Liquid for a drone's spinning spray cup has to get past an electric motor without wetting it. This part takes it from the hose into the cup. Measure upward from its outlet, which hangs inside the cup. It passes a 5.5 mm hole in a plate from 4 to 10 mm up, and is then bonded into a 5.1 mm bore in the plastic housing, which ends 44 to 49 mm up on a slope. Above 51 mm, a polyurethane hose, 6 mm outside and 4 mm inside, is pushed on for 10.5 mm, with no clamp. A cartridge valve, 4 mm in diameter and 10 mm long, must be held in the outlet end. Flow is 1.2 L/min at 2.5 bar, with crop chemicals. 600 a year.

One unbroken tube leaves no joint near the motor. I start from 5 × 3 mm tube in stainless 304, which resists the chemicals, and cut it 62 mm long. At 1.2 L/min the liquid moves at 2.8 m/s in the 3 mm bore.

The upper end becomes a barb on the lathe. It tapers from 3.8 to 5 mm over 4 mm, so the 4 mm hose starts easily. A narrow land at full diameter follows, then a neck of 4.2 mm, 6 mm long, into which the hose shrinks back. Pressure pulls the hose off with only about 2.5 bar × 20 mm² = 5 N. The neck still has a 0.6 mm wall.

The lower end is drilled to 4 mm, 10.5 mm deep. The valve takes 10 mm of that, and the last 0.5 mm is a thin lip that is crimped over to hold it.

The part in CadQuery (millimetres):

```python
"""Feed tube."""

import cadquery as cq

DRILL_POINT = 0.3  # height of a 118 degree point, in diameters
FEED_D = 5
FEED_BORE = 3
FEED_L = 62
BARB_TIP_D, BARB_L, BARB_LAND, BARB_NECK_D, HOSE_LAP = 3.8, 4, 0.5, 4.2, 10.5  # tail for 6 x 4 polyurethane hose
FEED_TUBE = [(FEED_BORE / 2, 0), (FEED_D / 2, 0), (FEED_D / 2, FEED_L - BARB_L), (BARB_TIP_D / 2, FEED_L), (FEED_BORE / 2, FEED_L)]
DRIP_VALVE_D = 4
DRIP_VALVE_L = 10
CRIMP_LIP = 0.5
SEAT_DEPTH = DRIP_VALVE_L + CRIMP_LIP
DRIP_VALVE_SEAT = [(0, 0), (DRIP_VALVE_D / 2, 0), (DRIP_VALVE_D / 2, SEAT_DEPTH), (0, SEAT_DEPTH + DRILL_POINT * DRIP_VALVE_D)]


def turn(profile):
    """A solid of revolution about z, from (r, z) corners."""
    return cq.Workplane("XZ").polyline(profile).close().revolve(360, (0, 0, 0), (0, 1, 0))


barb_neck = (
    cq.Workplane("XY", origin=(0, 0, FEED_L - HOSE_LAP))
    .circle(FEED_D / 2)
    .circle(BARB_NECK_D / 2)
    .extrude(HOSE_LAP - BARB_L - BARB_LAND)
)

result = turn(FEED_TUBE).cut(barb_neck).cut(turn(DRIP_VALVE_SEAT))
```
